- Closes a servo's gear room and bolts the servo to a vehicle. It meets mud and water.
- Datum: x from the output axis toward the motor, z from the servo's base; mm.
- Vehicle: four screws on 48.5 × 10 about x 10.1, face z 27.5.
- Deck below: seam z 27.5, outline 40.4 × 20.2; oval recess 1.6 deep, radius 9.29, end centres 20.2 apart, cord at its foot.
- Output: wheel radius 8.3, z 26.55 to 30.75; bearing 10 × 3 from z 34; 6 mm shaft with a 6 × 1 O-ring; horn's underside z 39.
- Stop pin 2.5, radius 5.5, top z 33.7: halt it 105° either side of its place at −x.
- Pin bushes from z 33.85: 5 × 3.3 at x 10.5, over a wheel of radius 7.1; 3.2 × 1.7 at x 19.2.
- Screws 2 mm from below, tips z 32.8: x −7.85 and 28.05, y ±7.85.
- Stall: bearing 375 N, larger bush 275 N, stop 545 N.
- 5,000 a year.

Tabs, bearing seat and stops in one piece take the horn's push straight to the vehicle. It is moulded in PA6-GF30 and parted at the tabs' underside.

The tabs are 2.5 mm thick, with four 4.4 mm slots open outward through 3 mm mouths. The gear room's radius of 8.4 mm clears the output wheel by 0.13 mm and leaves side walls of about 1.6 mm.

The roof is only 1.2 mm thick, so it rises where seats need backing: a boss to z 38 round the bearing, a crown and a ridge over the bushes. A collar ends at z 38.8, 0.2 mm under the horn, and shuts in the shaft seal, which is squeezed by a fifth.

The skirt fits the deck with 0.02 mm play a side, presses the cord and carries shear. Two buttresses are hollowed to cradle the stop pin, since a line contact would crush the nylon. The screws form 4.9 mm of thread in blind 1.7 mm holes, so water finds no way through.

CAD program (build123d, mm):

```python
"""Top cover."""

import math
from build123d import *

CASE_L, CASE_W, CORNER_R = 40.4, 20.2, 1.8
X_NEAR = -CASE_W / 2  # cable end
X_FAR = X_NEAR + CASE_L  # motor end
X_MID = X_NEAR + CASE_L / 2
OVAL_SPAN = CASE_L - CASE_W  # between the centres of the oval rooms and seals
Z_COVER = 27.5
Z_TOP = 35.2
DRAFT = 0.6
ROOM_R = 8.4  # gear room
INNER_R = 0.5  # inside corners of the mouldings
SEAM_R = 8.77
SEAM_ROOM = 1.04
GROOVE_OUT = SEAM_R + SEAM_ROOM / 2
SKIRT_H, SKIRT_PLAY = 1.6, 0.02
Z_SKIRT = Z_COVER - SKIRT_H
SCREW_HOLE = 2.2
SCREW_PITCH = 0.4
FORMING_HOLE = 1.7
SINK_H = 0.8
LONG_SCREW = 32
SCREW_INSET = 2.25
CORNER_SCREWS = [(x, s * (CASE_W / 2 - SCREW_INSET)) for x in (X_NEAR + SCREW_INSET, X_FAR - SCREW_INSET) for s in (-1, 1)]
MESH_3 = (12, 46, 0.3, 0.4, 0.03)
MESH_4 = (10, 32, 0.5, 0.4, 0.025)


def wheel_of(mesh):
    return dict(teeth=mesh[1], module=mesh[2], shift=-mesh[3], backlash=mesh[4])


def tip_r(gear):
    return gear["module"] * (gear["teeth"] / 2 + 1 + gear["shift"])


def centres(mesh):
    return mesh[2] * (mesh[0] + mesh[1]) / 2


THIRD_WHEEL = wheel_of(MESH_3)
X_CENTRE = centres(MESH_4)  # first and third gear
X_IDLER = X_CENTRE + centres(MESH_3)  # second gear
FIRST_FACE, SECOND_FACE, THIRD_FACE, OUTPUT_FACE = 1.0, 1.2, 2.6, 4.2
END_PLAY, STACK_PLAY = 0.05, 0.15  # under each idler, and over the whole train
FACE_GAP = 0.35  # between gears that overlap; their end floats close it by 0.25 at most
Z_FIRST = 23.6  # undersides
Z_SECOND = Z_FIRST + FIRST_FACE + FACE_GAP
Z_THIRD = Z_SECOND + SECOND_FACE + FACE_GAP
Z_OUTPUT = Z_THIRD + END_PLAY
Z_HAT_TOP = Z_OUTPUT + OUTPUT_FACE
Z_GEARS = Z_HAT_TOP + FACE_GAP + THIRD_FACE  # top of the train
HAT_ROOF = 1.4
Z_HAT = Z_HAT_TOP - HAT_ROOF
EDGE, LEAD_IN, WIDE_LEAD_IN = 0.1, 0.2, 0.3  # broken edges; chamfers where walls are thin, and where they are not
PIN_D = 2.0
IDLER_PIN = 8
PIN_BUSH = (3.2, 1.7)
COVER_BUSH = (5.0, 3.3)
Z_IDLER_BUSH = Z_HAT - END_PLAY - PIN_BUSH[1]
Z_TOP_BUSH = Z_GEARS + STACK_PLAY
UPPER_BEARING = (6, 10, 3)
Z_UPPER_BEARING = 34.0
BEARING_PRESS = 0.03
STOP_R = 5.5
STOP_D = 2.5
STOP_ANGLE = 105
SHAFT_GLAND_D = 7.6
SHAFT_GLAND_H = 1.2
TAB_OUT, TAB_W, TAB_T, TAB_R = 7.2, 19.2, 2.5, 1.6
MOUNT_L, MOUNT_W, MOUNT_D, MOUNT_MOUTH = 48.5, 10.0, 4.4, 3.0
TOP_EDGE_R = 0.8
BOSS_FOOT_R, BOSS_TOP_R, Z_BOSS, BOSS_EDGE_R = 8.7, 7.7, 38.0, 0.7
COLLAR_R, Z_COLLAR, SHAFT_HOLE = 5.1, 38.8, 6.15
RIDGE_W, Z_RIDGE, CROWN_D, Z_CROWN = 6.6, 36.8, 8.6, 37.95  # back the bushes of the idler pin and of the centre pin
Z_CEILING, Z_LUG, LUG_L, CRADLE_PLAY = 34.0, Z_HAT_TOP + FACE_GAP, 6.0, 0.1


def level(z):
    return Plane.XY.offset(z)


def case_outline(z):
    with BuildSketch(level(z)) as outline:
        with Locations((X_MID, 0)):
            RectangleRounded(CASE_L, CASE_W, CORNER_R)
    return outline.sketch


def oval(z, radius, hollow=0):
    """The oval that rooms, pilots and seam rings follow; a band if it is hollow."""
    with BuildSketch(level(z)) as shape:
        with Locations((X_MID, 0)):
            SlotCenterToCenter(OVAL_SPAN, 2 * radius)
            if hollow:
                SlotCenterToCenter(OVAL_SPAN, 2 * hollow, mode=Mode.SUBTRACT)
    return shape.sketch


def oval_room(z_floor, z_mouth, radius):
    """A moulded room: drafted toward its mouth, and rounded at its floor."""
    with BuildPart() as room:
        extrude(oval(z_floor, radius), z_mouth - z_floor, taper=-DRAFT)
        fillet(room.edges().group_by(Axis.Z)[0 if z_mouth > z_floor else -1], INNER_R)
    return room.part


def discs(z, diameter, places=((0, 0),)):
    with BuildSketch(level(z)) as shape:
        with Locations(*places):
            Circle(diameter / 2)
    return shape.sketch


def section(points):
    """Half of a round piece, from (radius, z) corners."""
    with BuildSketch(Plane.XZ) as shape:
        with BuildLine():
            Polyline(*points, close=True)
        make_face()
    return shape.sketch


def seat(x, z, diameter, depth, lead=LEAD_IN):
    """The room of a round seat with its lead-in; it runs from its mouth at z, upward if depth is positive."""
    r, way = diameter / 2, math.copysign(1, depth)
    with BuildPart() as room:
        revolve(section([(0, z), (r + lead, z), (r, z + way * lead), (r, z + depth), (0, z + depth)]), Axis.Z)
    return Pos(x, 0) * room.part


z_shoulder = Z_UPPER_BEARING + UPPER_BEARING[2]
with BuildPart() as cover:
    extrude(case_outline(Z_COVER), Z_TOP - Z_COVER, taper=DRAFT)
    fillet(cover.edges().group_by(Axis.Z)[-1], TOP_EDGE_R)
    # Mounting tabs with four open slots
    with BuildSketch(level(Z_COVER)):
        with Locations((X_MID, 0)):
            RectangleRounded(CASE_L + 2 * TAB_OUT, TAB_W, TAB_R)
            with GridLocations(MOUNT_L, MOUNT_W, 2, 2):
                Circle(MOUNT_D / 2, mode=Mode.SUBTRACT)
            with GridLocations(MOUNT_L + MOUNT_D, MOUNT_W, 2, 2):
                Rectangle(MOUNT_D, MOUNT_MOUTH, mode=Mode.SUBTRACT)
    extrude(amount=TAB_T)
    # Output boss with its seal collar, and the ridge over the gear pins
    revolve(section([(0, Z_TOP), (BOSS_FOOT_R, Z_TOP), (BOSS_TOP_R, Z_BOSS), (0, Z_BOSS)]), Axis.Z)
    fillet(cover.edges().group_by(Axis.Z)[-1], BOSS_EDGE_R)
    extrude(discs(Z_BOSS, 2 * COLLAR_R), Z_COLLAR - Z_BOSS, taper=10)
    fillet(cover.edges().group_by(Axis.Z)[-1], 0.3)
    with BuildSketch(level(Z_TOP)):
        SlotCenterPoint((X_IDLER / 2, 0), (X_IDLER, 0), RIDGE_W)
    extrude(amount=Z_RIDGE - Z_TOP, taper=20)
    extrude(discs(Z_TOP, CROWN_D, [(X_CENTRE, 0)]), Z_CROWN - Z_TOP, taper=15)
    # The skirt registers the cover in the deck, takes the shear across the seam and presses its ring
    extrude(oval(Z_COVER, GROOVE_OUT - SKIRT_PLAY), -SKIRT_H)
    chamfer(cover.edges().group_by(Axis.Z)[0], EDGE)
    # Gear room
    add(oval_room(Z_CEILING, Z_SKIRT, ROOM_R), mode=Mode.SUBTRACT)
    # Two buttresses between the bearing and the third wheel cradle the stop pin
    with BuildSketch(level(Z_CEILING)):
        with Locations(Rot(0, 0, 180 - STOP_ANGLE) * Pos(STOP_R, CRADLE_PLAY)):
            Rectangle(2 * STOP_R, LUG_L, align=(Align.CENTER, Align.MAX))
            Circle(STOP_D / 2 + CRADLE_PLAY, mode=Mode.SUBTRACT)
        mirror(about=Plane.XZ)
        Circle(UPPER_BEARING[1] / 2 + LEAD_IN, mode=Mode.SUBTRACT)
        with Locations((X_CENTRE, 0)):
            Circle(tip_r(THIRD_WHEEL) + WIDE_LEAD_IN, mode=Mode.SUBTRACT)
        add(oval(0, GROOVE_OUT), mode=Mode.INTERSECT)
    extrude(amount=Z_LUG - Z_CEILING)
    # Bearing seat, shaft seal gland and bush seats
    add(seat(0, Z_CEILING, UPPER_BEARING[1] - BEARING_PRESS, z_shoulder - Z_CEILING), mode=Mode.SUBTRACT)
    add(seat(0, z_shoulder, SHAFT_GLAND_D, SHAFT_GLAND_H), mode=Mode.SUBTRACT)
    extrude(discs(z_shoulder, SHAFT_HOLE), Z_COLLAR - z_shoulder, mode=Mode.SUBTRACT)
    for x, (diameter, length) in ((X_CENTRE, COVER_BUSH), (X_IDLER, PIN_BUSH)):
        add(seat(x, Z_CEILING, diameter, Z_TOP_BUSH + length - Z_CEILING), mode=Mode.SUBTRACT)
    extrude(discs(Z_CEILING, PIN_D + 2 * EDGE, [(X_IDLER, 0)]), Z_IDLER_BUSH + IDLER_PIN + LEAD_IN - Z_CEILING, mode=Mode.SUBTRACT)
    # The long screws form their own threads
    extrude(discs(Z_COVER, FORMING_HOLE, CORNER_SCREWS), SINK_H + LONG_SCREW + 0.6 - Z_COVER, mode=Mode.SUBTRACT)
    extrude(discs(Z_COVER, SCREW_HOLE, CORNER_SCREWS), SCREW_PITCH, mode=Mode.SUBTRACT)

result = cover.part
```
